A pressure sensor tells our small indoor drone how high it flies, for automatic landing. It sits on a board under the canopy, and wash from the propellers disturbs its reading. Design a cover that calms the air but lets slow pressure changes through.

The sensor is 2.5 x 2 mm and 0.95 mm tall. From the centre of its lid, the 0.3 mm port lies 0.6 mm to the left and 0.5 mm forward, and must stay open. An antenna wire passes 5 mm above the lid; do not touch it. The cover weighs next to nothing, so it only has to stay put in a fall. 200,000 a year, placed by hand.

The cover has to breathe, so it is open-cell foam: gusts lose their force in the pores, while the slow change of pressure with height passes. Die cutting from sheet is the cheapest way to a flat pad.

I make it 4 x 3.5 mm, which overhangs the sensor by 0.75 mm on every side. Air then has to pass through foam on its way to the port, and a pad placed slightly off centre still covers it. The thickness of 2 mm leaves 3 mm to the antenna wire. The corners are rounded to 0.8 mm.

An adhesive film would be quicker to apply but would seal the port. One dot of glue on the lid, in the corner away from the port, holds the pad.

The model, in FreeCAD:

```python
"""Barometer foam."""

import FreeCAD as App
import Part
from FreeCAD import Vector

FOAM = (4, 3.5, 2)
FOAM_R = 0.8

foam = Part.makeBox(*FOAM, Vector(-FOAM[0] / 2, -FOAM[1] / 2, 0))
corners = [
    e for e in foam.Edges
    if abs(e.Vertexes[0].Z - e.Vertexes[-1].Z) > FOAM[2] / 2
]
foam = foam.makeFillet(FOAM_R, corners)

result = foam
Part.show(result)
```
